The job is the pin on which a castor's fork swivels. It is welded into the fork's top disc and turns with it. Take the disc's upper face as z = 0; the disc is 7.94 thick with a 40.2 hole. Below it the fork's cheeks stand 74.5 apart.

Going up: a fixed housing starts at z = 1, with a 7 wide seal whose lip needs a 30 diameter. Two taper roller bearings of 25 bore, their corners rounded to 0.6, follow, the lower one's back at z = 8.5 and the upper one's at 41.5. A self-locking nut M25 x 1.5, 10.5 high, closes them up. The inside of the grease cap is at z = 54.7.

Grease enters from below through an M8 x 1 nipple and must reach the space above the upper bearing. The wheel pushes with 5.6 kN, 52.5 off the axis. We need 800 a year.

Bending decides this pin: 5.6 kN at 52.5 is 294 Nm. The 25 journal with a 7 grease way through it sees about 190 MPa from that and 12 from the direct push. S355 carries this and can still be welded, which a hardened steel would make harder.

It is turned from bar in steps. A head 56 x 6 seats under the disc and squares the pin for welding, with a 40 spigot in the hole. Next comes the 30 land for the seal, 8.5 long. Its shoulder carries the lower bearing, at about 33 MPa from the push alone. The journal is ground to 25.01 over 29, and the thread runs 15.5, starting inside the upper bearing so that the nut can draw it down. The end stops 1.7 short of the cap.

The grease way opens at the top and is tapped M8 x 1, 8 deep, at the bottom.

The model, in FreeCAD:

```python
"""Kingpin. Here z = 0 is the underside of its head, 13.94 below the disc's upper face."""

import FreeCAD as App
import Part
from FreeCAD import Vector

LEAD_IN = 1.5  # chamfer at the start of a turned thread
GAP = 0.5
TAPER_BORE = 25
TAPER_T = 15
SEAL_D, SEAL_W = 30, 7
SWIVEL_T = 7.94
SWIVEL_GAP = 1
KINGPIN = [(56, 6), (40, SWIVEL_T), (SEAL_D, SWIVEL_GAP + SEAL_W + GAP),  # diameter and length of head, spigot, seal's land,
           (TAPER_BORE + 0.01, 2 * TAPER_T - 1), (TAPER_BORE, 15.5)]  # journal (k6) and M25 x 1.5
GREASE_WAY, NIPPLE_TAP = 7, (8, 8)

steps = []
z = 0
for d, length in KINGPIN:
    steps.append(Part.makeCylinder(d / 2, length, Vector(0, 0, z)))
    z += length
pin = steps[0].multiFuse(steps[1:]).removeSplitter()
pin = pin.makeChamfer(LEAD_IN, [e for e in pin.Edges if e.CenterOfMass.z > z - 0.01])

grease_way = Part.makeCylinder(GREASE_WAY / 2, z + 2, Vector(0, 0, -1))
nipple_tap = Part.makeCylinder(NIPPLE_TAP[0] / 2, NIPPLE_TAP[1])  # tapped M8 x 1
pin = pin.cut(grease_way).cut(nipple_tap)

result = pin
Part.show(result)
```
